Two uprights carry the front half of a library robot's tower: its equipment trays, its covers and one end of the rails under its sloping top. Design this upright. Heights count from the deck it stands on.

1. The deck is 5 mm thick, with a 9 mm hole on the upright's axis. It can be reached from below.
2. Trays are screwed to the inner face at 190, 565 and 950 mm. Their height should be adjustable by a few millimetres.
3. A waist bracket is screwed to the rear face at 616 and 634 mm.
4. A rail is screwed to the outer face at 1,150 mm. Its sloping underside is 1,168 mm up at the upright's front face.
5. The inner faces of the pair are 350 mm apart. The upright may take up to 35 mm outward from there.
6. A 200 N blow on the emergency stop arrives from the front at 670 mm.
7. The firm needs 120 a year.

Fixings on three faces, some of them adjustable, call for a slotted profile. I take a 30 x 30 mm aluminium 6063-T6 section with an 8 mm slot in each face, so every bracket is held by a slot nut and can slide to its height. Nothing is drilled across the post.

It is sawn to 1,165 mm, which stays 3 mm under the sloping rail and leaves 15 mm above the rail's screw. The core is tapped M8, 24 mm deep, at the foot. One screw from under the deck holds the post. It is anodised.

For the blow, I count only on foot and top: 200 x 670 x 480 / 1,150 = 56,000 N mm. The four corner boxes of the section alone give about 1,200 mm³, so the stress is 47 MPa. This alloy yields at 170 MPa or more, and the trays help besides.

The model, in OpenSCAD:

```openscad
// Front post.

$fn = 96;
eps = 0.01;

SHOULDER_Z = 1432;
SHOULDER_SLOPE = 30;
DECK_Z = 190;
POST = 30;
POST_X = [-100, 200];
GROOVE = 8.2;  // slot 8 profiles
GROOVE_LIP = 2.2;
FRAME_THREAD = 24;
THREAD = 8;
CORE = 6.8;

function shoulder(x) = SHOULDER_Z + x * tan(SHOULDER_SLOPE);

POST_LONG = [for (x = POST_X) round(shoulder(x)) - 19 - DECK_Z];

module rounded_square(side, r) {
    offset(r = r) square(side - 2 * r, center = true);
}

// An extrusion with a core hole, and a T-groove in every face.
module profile(side) {
    h = side / 2;
    wide = 8.2;
    groove = [
        [GROOVE / 2, h + 1],
        [GROOVE / 2, h - GROOVE_LIP],
        [wide, h - GROOVE_LIP],
        [wide, wide + 1.5],
        [4.5, 6]
    ];
    void = h - wide - 3.4;
    void_at = h - 1.8 - void / 2;

    difference() {
        rounded_square(side, 2);
        for (turn = [0, 90, 180, 270])
            rotate(turn) {
                polygon(concat(
                    groove,
                    [for (i = [len(groove) - 1 : -1 : 0]) [-groove[i][0], groove[i][1]]]
                ));
                translate([void_at, void_at]) rounded_square(void, 0.8);
            }
        circle(d = CORE);
    }
}

long = POST_LONG[0];

difference() {
    linear_extrude(height = long) profile(POST);
    translate([0, 0, -eps]) cylinder(d = THREAD, h = FRAME_THREAD + eps);
}
```
